A cover for the rear end of a servo motor, round its brake (70 mm diameter) and encoder. Measure in mm from its front face.
- Front: a shield with a spigot of 80.9 up to 6.7, tapering to 79.9 at 8.2 and ending at 13.5. An O-ring of 1.5 cord lies at 9.5 to 11.6. M3 countersunk screws enter its two sides at 5.
- Rear, at 88: a lid 6 thick with a 79.9 spigot, 6 long, its O-ring 2 to 4.1 inside; four M5 x 16 screws at ±41 across and ±26.5 up.
- Both neighbours are 95 across, with top and bottom flats 26 wide and facets falling at 22.5 degrees. The outline should follow them.
- A signal socket, M16 x 1.5 with an 8 long thread, sits on the upper right facet, seen from the front, 10 along it from the flat, at 69.
- It carries only itself, lid and socket. IP54, black; 1,000 a year.

The section is the same from end to end, so I extrude it in 6063-T6, saw it to 88 mm and bore it; 88 m a year is enough for a die. The outline keeps the neighbours' flats and facets and has a shallow flute beside each corner. Black anodising finishes it.

The main bore is 80 mm and seals both O-rings. The trouble is the front ring, which has to pass the side screws' holes on its way in. So the first 7 mm are bored to 81: the ring goes by the holes unsqueezed, then climbs a ramp 1.5 mm long into the 80 mm bore. The rear mouth has the same ramp for the lid's ring.

The wall is 7 mm where the side screws pass, which is enough for their countersinks. At the socket it is about 9 mm, more than the 8 mm thread. The corners are solid, and take M5 threads 14 mm deep for the lid.

CAD program (CadQuery, mm):

```python
"""Brake housing."""

import math
import cadquery as cq

FRAME = 95
FLANGE_L, BARREL_L, COLLAR_L, FRONT_PLATE = 25, 97, 8, 9
MOTOR_HOUSING_L = 115
REAR_PLATE = 10
BRAKE_HOUSING_L = 88
COLLAR_AT = FLANGE_L + BARREL_L
FRONT_SHIELD_AT = COLLAR_AT + COLLAR_L
MOTOR_HOUSING_AT = FRONT_SHIELD_AT + FRONT_PLATE
REAR_SHIELD_AT = MOTOR_HOUSING_AT + MOTOR_HOUSING_L
BRAKE_HOUSING_AT = REAR_SHIELD_AT + REAR_PLATE
LEAD = 0.8
PITCH = {2.5: 0.45, 3: 0.5, 4: 0.7, 5: 0.8, 6: 1, 8: 1.25, 16: 1.5}
TAP_DRILL = {2.5: 2.05, 3: 2.5, 4: 3.3, 5: 4.2, 6: 5, 8: 6.8, 16: 14.5}
CLEARANCE = {2.5: 2.7, 3: 3.4, 4: 4.5, 5: 5.5, 6: 6.6}
SUNK_HEAD = 2.24  # ISO 10642, times the thread
RAMP_D, RAMP_L = 1, 1.5  # an O-ring's lead-in, on the diameter and along the bore: 18 degrees, ISO 3601-2
TOP_FLAT = 26
FACET_ANGLE = 22.5
FLUTE_FROM, FLUTE_R, FLUTE_BLEND, BROW_R, LOBE_R, LOBE_H = 31.5, 16, 1, 6, 3.5, 30
CORNER_X, CORNER_Y, CORNER_SCREW = 41, 26.5, (5, 16)
CORNER_DEPTH = 14  # of the threads
SIDE_SCREW_AT, SIDE_SCREW, SIDE_SCREW_SUNK = 269, (3, 12), 0.3
HOUSING_BORE = 80
BRAKE_MOUTH_D = HOUSING_BORE + RAMP_D
BRAKE_MOUTH_L = 7
ENCODER_SOCKET_AT = 333
SOCKET_ON_FACET = 10
SOCKET_THREAD = 16
CORNERS = [(x * CORNER_X, y * CORNER_Y) for x, y in ((1, 1), (-1, 1), (-1, -1), (1, -1))]


def polar(r, angle):
    return r * math.cos(math.radians(angle)), r * math.sin(math.radians(angle))


def drilled_depth(thread, depth):
    return depth + 1.6 * PITCH[thread]


def facet_height(x):
    return FRAME / 2 - (x - TOP_FLAT / 2) * math.tan(math.radians(FACET_ANGLE))


def on_facet(side, z):
    """A socket's seat on an upper facet; side 1 is the left one, seen from the shaft."""
    x = TOP_FLAT / 2 + polar(SOCKET_ON_FACET, FACET_ANGLE)[0]
    normal = (*polar(1, 90 - side * FACET_ANGLE), 0)
    return cq.Workplane(cq.Plane(origin=(side * x, facet_height(x), z), xDir=(0, 0, 1), normal=normal))


def on_lobe(angle):
    x, y = polar(LOBE_R, angle)
    return FRAME / 2 - LOBE_R + x, LOBE_H + y


def housing_body():
    half = FRAME / 2
    crease, brow = on_lobe(135), (FLUTE_FROM, facet_height(FLUTE_FROM))
    return (
        cq.Workplane("XY")
        .lineTo(half, 0)
        .lineTo(half, LOBE_H)
        .threePointArc(on_lobe(67.5), crease)
        .radiusArc(brow, FLUTE_R)
        .lineTo(TOP_FLAT / 2, half)
        .lineTo(0, half)
        .close()
        .extrude(BRAKE_HOUSING_L)
        .edges("|Z")
        .edges(cq.selectors.NearestToPointSelector((*crease, BRAKE_HOUSING_L / 2)))
        .fillet(FLUTE_BLEND)
        .edges("|Z")
        .edges(cq.selectors.NearestToPointSelector((*brow, BRAKE_HOUSING_L / 2)))
        .fillet(BROW_R)
        .mirror("YZ", union=True)
        .mirror("XZ", union=True)
    )


PORT_DEPTH = 12
BRAKE_HOUSING_INSIDE = [
    (0, 0),
    (BRAKE_MOUTH_D / 2 + LEAD, 0),
    (BRAKE_MOUTH_D / 2, LEAD),
    (BRAKE_MOUTH_D / 2, BRAKE_MOUTH_L),
    (HOUSING_BORE / 2, BRAKE_MOUTH_L + RAMP_L),
    (HOUSING_BORE / 2, BRAKE_HOUSING_L - RAMP_L),
    ((HOUSING_BORE + RAMP_D) / 2, BRAKE_HOUSING_L),
    (0, BRAKE_HOUSING_L),
]
SIDE_COUNTERSINK = SUNK_HEAD * SIDE_SCREW[0] + 2 * SIDE_SCREW_SUNK

inside = cq.Workplane("XZ").polyline(BRAKE_HOUSING_INSIDE).close().revolve(360, (0, 0, 0), (0, 1, 0))
housing = housing_body().cut(inside)

housing = (
    housing.copyWorkplane(cq.Workplane("XY", origin=(0, 0, BRAKE_HOUSING_L)))
    .pushPoints(CORNERS)
    .hole(CORNER_SCREW[0], CORNER_DEPTH)
    .copyWorkplane(cq.Workplane("XY", origin=(0, 0, BRAKE_HOUSING_L)))
    .pushPoints(CORNERS)
    .hole(TAP_DRILL[CORNER_SCREW[0]], drilled_depth(CORNER_SCREW[0], CORNER_DEPTH))
)

for side in (">X", "<X"):
    housing = (
        housing.faces(side)
        .workplane(origin=(0, 0, SIDE_SCREW_AT - BRAKE_HOUSING_AT))
        .cskHole(CLEARANCE[SIDE_SCREW[0]], SIDE_COUNTERSINK, 90, PORT_DEPTH)
    )

housing = housing.copyWorkplane(on_facet(-1, ENCODER_SOCKET_AT - BRAKE_HOUSING_AT)).hole(SOCKET_THREAD, PORT_DEPTH)

result = housing
```
